On a rover's wheel axle sit two sealed ball bearings, 12 x 24 x 6 mm. A ring 3 mm wide keeps their outer rings apart. We need the part that does this for the inner rings, so that clamping and pressing forces never pass through the balls.

The axle's journal is 12.005 mm. The inner rings' side faces run from 12.6 to 15.8 mm in diameter, and the bearings' rubber seals begin at 16 mm. The part turns with the axle; the outer ring beside it, with a bore of 20.5 mm, stands still.

The axle's end screw clamps the stack with about 4 kN. Some damp may get past the shaft seal. Quantity: 160 a year.

This is a small ring under steady pressure, and its width matters most. If it were narrower than the outer ring, the end screw would load the balls. So it is 3 mm wide and faced to match its partner.

The bore is 12.1 mm, which slides over the journal. The outside is 15 mm, short of the seals at 16 mm. Both outer edges have a 0.3 mm chamfer, so the contact with a bearing runs from 12.6 to 14.4 mm in diameter: 38 mm². The screw's 4 kN gives 105 MPa there.

Stainless 303 bears that with a factor of about two, doesn't rust in the damp and turns well. The ring is turned and bored from bar, then faced to width.

The part in CadQuery (millimetres):

```python
"""Inner spacer. Matched in width to the outer one; it takes the press's and the end screw's force past the balls."""

import cadquery as cq

BEARING_BORE = 12
SPACER_L = 3
SPACER_PLAY = 0.1
SPACER_EDGE = 0.3
SEAL_TRACK = 15
bore = BEARING_BORE + SPACER_PLAY
d = SEAL_TRACK
length = SPACER_L
edge = SPACER_EDGE

spacer = (
    cq.Workplane("XY")
    .circle(d / 2)
    .extrude(length)
    .edges("%CIRCLE")
    .chamfer(edge)
    .cut(cq.Workplane("XY").circle(bore / 2).extrude(length))
)

result = spacer
```
